Four of these steer each underwater vehicle, 100 a year, by giving 20 N of side force at 5 knots with no more than 0.6 N m at their shaft, and they must survive a 100 N knock at the tip. The titanium shaft points straight out from the hull's axis; from 69.5 to 110 mm out it is a 10 mm round with two flats 6 mm apart, and from 98 mm one flat is cut deeper, to 1.7 mm from the centre, with an M3 thread at 104. Below the fin the hull's skin lies 72 mm from the axis at 30 mm ahead of the shaft, 68.5 at the shaft and 52.5 at 75 mm behind it, the fin swings 25° each way, and nothing may pass 155 mm from the axis.

At 5 knots the water's dynamic pressure is 0.5 x 1025 x 2.57² = 3.4 kPa. A chord of 88 mm and about 70 mm of span give 62 cm², so 20 N needs a lift coefficient near 1. The shaft sits 21 mm behind the leading edge, close to the quarter chord, which keeps the torque small. Even if the force moved to mid-chord it would be 20 x 0.023 = 0.46 N m.

The section is a symmetrical foil 9 mm thick. Its root slopes with the hull and clears it by nearly 2 mm in front, and by more behind.

Powder printing makes the blind, flat-sided socket directly. Past 98 mm the deeper flat leaves 2.7 mm of nylon, enough for one countersunk M3, which draws that flat tight. Beyond the shaft's end the knock bends the fin to only about 5 MPa. The walls over the wide flats, 1.0 to 1.25 mm, are the weak spot, and need a test. Tumbling smooths the skin.

The model, in FreeCAD:

```python
"""Fin. Its origin is on the shaft's centre line, 64 mm out from the hull's axis; z points outward and y aft."""

import math
import FreeCAD as App
import Part
from FreeCAD import Vector

FIN_CHORD, FIN_LEAD, FIN_THICK, FIN_TIP, FIN_ROOT = 88, 21, 9, 139, (73, 64)
FIN_SHAFT_R = (40, 69.5, 110)
TANG_D, TANG_T, TANG_PLAY = 10, 6, 0.25
FIN_SCREW_R, FIN_FLAT_X, FIN_FLAT_FROM = 104, 1.7, 98
SCREW_D, SINK_D, SCREW_DEPTH = 3.4, 6.8, 3
UP = Vector(0, 0, 1)

FIN_SCREW = Vector(FIN_THICK / 2 - 0.2, 0, FIN_SCREW_R - FIN_ROOT[1])


def half(u):  # NACA four-digit thickness
    return 5 * FIN_THICK * (0.2969 * math.sqrt(u) - 0.126 * u - 0.3516 * u**2 + 0.2843 * u**3 - 0.1015 * u**4) + 0.45 * u**3


side = [Vector(half(u), u * FIN_CHORD - FIN_LEAD, -1) for u in (1, 0.8, 0.6, 0.4, 0.25, 0.12, 0.04, 0.01)]
other = [Vector(-p.x, p.y, p.z) for p in side[::-1]]
rake = math.degrees(math.atan((FIN_ROOT[0] - FIN_ROOT[1]) / FIN_CHORD))

spline = Part.BSplineCurve()
spline.interpolate(side + [Vector(0, -FIN_LEAD, -1)] + other)
profile = Part.Wire([spline.toShape(), Part.LineSegment(other[-1], side[0]).toShape()])
fin = Part.Face(profile).extrude(UP * (FIN_TIP - FIN_ROOT[1] + 1))

# the root slopes with the hull
root = Part.makeBox(20, 3 * FIN_CHORD, 20, Vector(-10, -1.5 * FIN_CHORD, -20))
root.rotate(Vector(0, 0, 0), Vector(1, 0, 0), -rake)
root.translate(Vector(0, FIN_CHORD - FIN_LEAD, 0))
fin = fin.cut(root)

# socket for the tang; the screw draws its flat tight
back = TANG_T / 2 + TANG_PLAY
for face, end in ((TANG_T / 2 + TANG_PLAY, FIN_FLAT_FROM), (FIN_FLAT_X, FIN_SHAFT_R[2])):
    height = end + 0.5 - FIN_ROOT[1]
    socket = Part.makeCylinder(TANG_D / 2 + TANG_PLAY, height)
    flats = Part.makeBox(face + back, 2 * TANG_D, height, Vector(-back, -TANG_D, 0))
    fin = fin.cut(socket.common(flats))

# countersunk screw hole, through into the socket
r, mouth = SCREW_D / 2, SINK_D / 2
inward = Vector(-1, 0, 0)
fin = fin.cut(Part.makeCylinder(r, SCREW_DEPTH, FIN_SCREW, inward))
fin = fin.cut(Part.makeCone(mouth, r, mouth - r, FIN_SCREW, inward))
fin = fin.cut(Part.makeCylinder(mouth, 1, FIN_SCREW, Vector(1, 0, 0)))

result = fin.removeSplitter()
Part.show(result)
```
